A robot vacuum's spinning laser head, 63 mm across, needs a fixed roof that shields it from furniture yet hides as little of its view as possible. Measured from the head's axis and the top of the robot's 2.2 mm shell plate, the head rises to 15.5 mm, the beam must pass between 4 and 11 mm, and nothing may stand above 25 mm; a collar 78 mm across rises from the plate to 4 mm, with notches 5.2 mm wide and open out to radius 39 at 90°, 212° and 328°, each over a screw hole at radius 36 for a 2.2 mm thread-forming screw from below. The robot can drive the roof against a shelf with 38 N, and 200,000 are needed a year, with a visible gloss face.

The roof has to stand on three feet, because the collar offers three notches and everything between them is view. I mould it in ABS from a polished cavity, as one piece with its posts.

- **Roof:** 77.6 mm across, just inside the collar's size, with 2 mm walls. Its underside is at 17.5 mm, 2 mm above the head; the top is at 19.5 mm with a 1.2 mm edge radius.
- **Posts:** 4.9 mm wide, so each hides about 8° of the turn. They stand in the notches with less than 0.3 mm at each side, so a sideways push goes into the collar and not only into the screws.
- **Screws:** each post is backed by a 4.6 mm boss with a 1.75 mm pilot from its foot. The screw needs no more than 9 mm of pilot, but above that the boss would be solid, 4.9 mm thick where it meets the 2 mm roof, and would pull a sink mark into the gloss face over each foot. So the pilot runs up the whole boss, 18.1 mm, which leaves about 1.7 mm of wall round it. I ask for the mould's pin there, ten times as long as thick, as an insert that can be changed.
- **Recesses:** a 1.7 mm wall is still 0.87 of the roof's thickness, and under gloss about 0.6 is the usual limit. The roof's underside is therefore cut 0.6 mm deeper round the inner half of each boss; the outer half is part of the roof's rim. With 1.4 mm of roof left, the largest ball that fits into the joint on the inner side is 1.4 + 1.7² / (4 × 1.4) = 1.9 mm across, no thicker than the plain roof. On the outer side, where boss, rim and roof meet, a ball of about 2.6 mm still fits, against 2.3 mm along the rest of the rim, so a faint mark may remain at the edge over each foot; the first mouldings must be looked at there.
- **Blends:** 1.4 mm radii where posts meet roof take the sharp corner out of the most bent place.

Four shallow ring grooves, 0.25 mm deep, decorate the top.

CAD program (FreeCAD, mm):

```python
"""Turret cap, centred on the head's axis. Heights count from the floor: the top of the shell plate is at 75.5."""

import math
import FreeCAD as App
import Part
from FreeCAD import Vector

DRAFT = 0.5
SMALL = 2.2  # thread-forming screws
PILOT = {SMALL: 1.75}
BOSS = {SMALL: 4.6}
DECK_Z = 77.5
SHELL_TOP = DECK_Z - 2
TURRET_R = 39
TURRET_TOP = 95
BOSS_ROOT = TURRET_TOP - 1.4  # the roof is thinned round its bosses, against sink marks
SLIT_Z = (79.5, 86.5)
POST_ANGLES, POST_R = [90, 212, 328], 36
RING_RADII = [29.5, 31.5, 33.5, 35.5]
ORIGIN, UP = Vector(0, 0, 0), Vector(0, 0, 1)


def drafted(d, z0, z1, draft=DRAFT, x=0, seam=0):
    """A disc at height z0, run to z1 with its side leaning in by the draft (out, if negative)."""
    r0 = d / 2
    r1 = r0 - abs(z1 - z0) * math.tan(math.radians(draft))
    low, high = (r0, r1) if z1 > z0 else (r1, r0)
    base = Vector(x, 0, min(z0, z1))
    return Part.makeCone(low, high, abs(z1 - z0), base).rotated(base, UP, seam)


def at_posts(shape):
    """Copies of a shape drawn on the x axis, turned to the posts."""
    return [shape.rotated(ORIGIN, UP, angle) for angle in POST_ANGLES]


# Turret shell; the seam of its inside is buried in a boss
cap = drafted(2 * TURRET_R - 0.4, SLIT_Z[1], TURRET_TOP, 1)
cap = cap.makeFillet(1.2, [e for e in cap.Edges if e.CenterOfMass.z > TURRET_TOP - 0.01])
cap = cap.cut(drafted(2 * TURRET_R - 4.4, SLIT_Z[1], TURRET_TOP - 2, 1, seam=POST_ANGLES[0]))

# Posts through the slit
top = 2.45
tip = top - (SLIT_Z[1] - SHELL_TOP) * math.tan(math.radians(DRAFT))
profile = Part.makePolygon([
    Vector(30, -top, SLIT_Z[1]),
    Vector(30, top, SLIT_Z[1]),
    Vector(30, tip, SHELL_TOP),
    Vector(30, -tip, SHELL_TOP),
    Vector(30, -top, SLIT_Z[1]),
])
post = Part.Face(profile).extrude(Vector(12, 0, 0))
post = post.cut(drafted(2 * POST_R, SLIT_Z[1], SHELL_TOP, -DRAFT, seam=180))

# Blends between the posts and the turret wall
blend_z = SLIT_Z[1] - 1.4
mid_y = 3.8 - 1.4 * math.sqrt(0.5)
mid_z = blend_z + 1.4 * math.sqrt(0.5)
a, b = Vector(30, -3.8, SLIT_Z[1]), Vector(30, 3.8, SLIT_Z[1])
c, d = Vector(30, 2.4, blend_z), Vector(30, -2.4, blend_z)
profile = Part.Wire([
    Part.LineSegment(a, b).toShape(),
    Part.Arc(b, Vector(30, mid_y, mid_z), c).toShape(),
    Part.LineSegment(c, d).toShape(),
    Part.Arc(d, Vector(30, -mid_y, mid_z), a).toShape(),
])
blends = Part.Face(profile).extrude(Vector(12, 0, 0))
blends = blends.cut(drafted(2 * TURRET_R - 4.4, SLIT_Z[1], SLIT_Z[0], -DRAFT, seam=180))

post = post.fuse(blends).removeSplitter()
post = post.common(drafted(2 * TURRET_R - 0.4, SLIT_Z[1], SHELL_TOP, seam=180))
cap = cap.fuse(at_posts(post)).removeSplitter()

# Thinner roof round the bosses
relief_h = BOSS_ROOT - (TURRET_TOP - 2)
relief = Part.makeCylinder(POST_R, relief_h, Vector(0, 0, TURRET_TOP - 2))
relief = relief.common(Part.makeCylinder(4, relief_h, Vector(POST_R, 0, TURRET_TOP - 2)))
cap = cap.cut(at_posts(relief))

# Posts for thread-forming screws
boss = drafted(BOSS[SMALL], SHELL_TOP, BOSS_ROOT, -DRAFT, x=POST_R)
cap = cap.fuse(at_posts(boss)).removeSplitter()
pilot = drafted(PILOT[SMALL], SHELL_TOP, BOSS_ROOT, x=POST_R)  # hollow all the way up
cap = cap.cut(at_posts(pilot))

# Open rings in the roof
grooves = []
for r in RING_RADII:
    profile = Part.makePolygon([
        Vector(r - 0.35, 0, TURRET_TOP - 0.25),
        Vector(r + 0.35, 0, TURRET_TOP - 0.25),
        Vector(r + 0.35, 0, TURRET_TOP),
        Vector(r - 0.35, 0, TURRET_TOP),
        Vector(r - 0.35, 0, TURRET_TOP - 0.25),
    ])
    groove = Part.Face(profile).revolve(ORIGIN, UP, 473 - 131)
    grooves.append(groove.rotated(ORIGIN, UP, 131))
cap = cap.cut(grooves)

result = cap.removeSplitter()
Part.show(result)
```
